This gear wheel drives the reducer that spins a robot's tool. Its shaft is Ø15.01 and has a Ø20 shoulder, which is the datum. A 5 x 5 x 10 round-ended key stands 2 mm out of the shaft, centred 6 mm from the shoulder. At 14 mm a ball bearing begins, with an inner ring of Ø21 outside and an outer ring of Ø26 inside; the wheel has to hold the inner ring in place. The pinion has 36 teeth, module 1.5, 20°, lies 60 mm away and has its teeth from 1 mm before the shoulder to 12 mm past it. It gives 11.2 N m at peak. The wheel runs in grease at up to 2542 rpm, in a bore of Ø72.5. Volume: 300 yearly.

With 60 mm between axes at module 1.5, the two gears share 80 teeth, so this one has 44 and is Ø69 outside. That leaves 1.75 mm to the bore around it. The teeth are 11 mm wide, 1 mm inside the pinion's at each end, and see about 65 MPa from 415 N. Hobbed 42CrMo4, induction-hardened, suits the speed.

A Ø15 shaft has no room for a screw flange, so the key and retaining compound carry the torque. On the key alone, 13.7 N m / 7.5 mm = 1830 N presses on 10 mm², or about 180 MPa, which the steel bears. The bore is Ø15.04 and leaves a thin film for the compound.

The hub is Ø24 and 3 mm long. It keeps 2.2 mm of metal over the keyway and still clears the bearing's outer ring.

CAD program (CadQuery, mm):

```python
"""J6 wheel. The shaft's shoulder lies at z = -74, and the wheel runs from there toward -z, where the ball bearing is."""

import math
import cadquery as cq

LEAD_IN = 0.5
SHAFT_D = 15
WHEEL_PLAY = 0.04  # the bought shafts are oversize for their bearings, so the wheels' bores take the play
KEY_W, KEY_HUB = 5, 2.3
BACKLASH = 0.04
MODULE, Z = 1.5, 44
TEETH_LOW, TEETH_HIGH = -85, -74
HUB_D, HUB_END = 24, -88


def polar(r, angle):
    return r * math.cos(math.radians(angle)), r * math.sin(math.radians(angle))


def toothed():
    """A disc with involute teeth, 20 degrees, one of them on +x."""
    pitch_r, angle = MODULE * Z / 2, math.radians(20)
    base, tip, root = pitch_r * math.cos(angle), pitch_r + MODULE, pitch_r - 1.25 * MODULE

    def half(r):
        here = math.acos(min(1, base / r))
        return math.degrees((math.pi * MODULE / 2 - BACKLASH) / (2 * pitch_r) + math.tan(angle) - angle - math.tan(here) + here)

    middle = (root + tip) / 2
    profile = cq.Workplane("XY", origin=(0, 0, TEETH_LOW)).moveTo(*polar(root, -half(root)))
    for k in range(Z):
        at = 360 * k / Z
        profile = (
            profile
            .threePointArc(polar(middle, at - half(middle)), polar(tip, at - half(tip)))
            .threePointArc(polar(tip, at), polar(tip, at + half(tip)))
            .threePointArc(polar(middle, at + half(middle)), polar(root, at + half(root)))
            .threePointArc(polar(root, at + 180 / Z), polar(root, at + 360 / Z - half(root)))
        )
    return profile.close().extrude(TEETH_HIGH - TEETH_LOW)


def keyway():
    """DIN 6885, in a hub, toward +x."""
    return cq.Workplane("XY", origin=(0, 0, HUB_END - 1)).box(
        SHAFT_D / 2 + KEY_HUB, KEY_W, TEETH_HIGH - HUB_END + 2, centered=(False, True, False)
    )


def through_bore(d, low, high):
    r = d / 2
    return (
        cq.Workplane("XZ")
        .polyline([(0, low), (r + LEAD_IN, low), (r, low + LEAD_IN), (r, high - LEAD_IN), (r + LEAD_IN, high), (0, high)])
        .close()
        .revolve(360, (0, 0, 0), (0, 1, 0))
    )


def make_j6_wheel():
    """The hub bears on the inner ring of the bearing behind it."""
    hub = cq.Workplane("XY", origin=(0, 0, HUB_END)).circle(HUB_D / 2).extrude(TEETH_LOW - HUB_END)
    return (
        toothed()
        .union(hub)
        .cut(through_bore(SHAFT_D + WHEEL_PLAY, HUB_END, TEETH_HIGH))
        .cut(keyway())
    )


result = make_j6_wheel()
```
